- Guides flake ice from an ice maker's collector down through the machine's floor into the bin.
- Heights from the underside of the machine's base sheet; the path is vertical.
- Top: the collector's ABS spout, a spigot 83.9 mm across that narrows to 83.5 mm over its 20 mm length. Its shoulder is at 451 mm.
- On the way down: a fixed collar with a 92 mm bore, up to 72 mm, then a 92 mm hole in the base, 10 mm of foam under it with an 87 mm hole that grips the chute, and a 91 mm hole in the bin's ceiling.
- Bottom: the bin's washable ceiling lies 12 mm below the datum. Ice must leave clear of it.
- Flow: 350 kg a day, wet and in small pieces. No ledge may hold it.
- Food contact, 0 °C, damp air outside. Insulation will be wrapped round it.
- 1,500 a year.

Nothing here needs a special shape, so a mould would be money wasted. Food-grade ABS pipe, 90 mm outside with a 3 mm wall, is sawn to length and finished.

The size suits both ends. Its 84 mm bore slips over the spout with 0.05 mm all round at the shoulder, close enough for solvent cement, and ABS bonds to ABS. Pipe as bought doesn't hold its bore that closely and can be some tenths too tight, so after sawing the top 20 mm is bored to 84 mm. Outside, it leaves 1 mm all round in the 92 mm collar and base hole, and 0.5 mm in the ceiling's. The foam between base and ceiling is squeezed by 1.5 mm all round and closes the gap.

The pipe goes over the spigot, not into it. The passage therefore widens as the ice goes down, and there is no edge for wet flake to settle on. Below the spigot the bore stays straight and plain for the same reason; any small step left by the boring lies behind the spigot's end.

At 476 mm long, it reaches from the spout's shoulder to 25 mm below the base. That is 13 mm beyond the ceiling, so drops and ice fall free instead of creeping along it.

The model, in CadQuery:

```python
"""Chute, from the middle of its top face, which lies 451 mm above the underside of the base; it runs down to z = -476."""

import cadquery as cq

PLATE = 2
RAIL_H = 25
DECK = PLATE + RAIL_H
GEAR_H = 100
SPACER_H = 25
GEAR_TOP = DECK + SPACER_H + GEAR_H
BARREL_TOP = 314
HOUSING_H = 30
FREEZER_Z = GEAR_TOP + HOUSING_H
CHUTE_D = 90
CHUTE_WALL = 3
CHUTE_END = -25
FUNNEL = 45
CHUTE_L = FREEZER_Z + BARREL_TOP - FUNNEL - CHUTE_END


outside = CHUTE_D
inside = CHUTE_D - 2 * CHUTE_WALL

result = cq.Workplane("XY").circle(outside / 2).circle(inside / 2).extrude(-CHUTE_L)
```
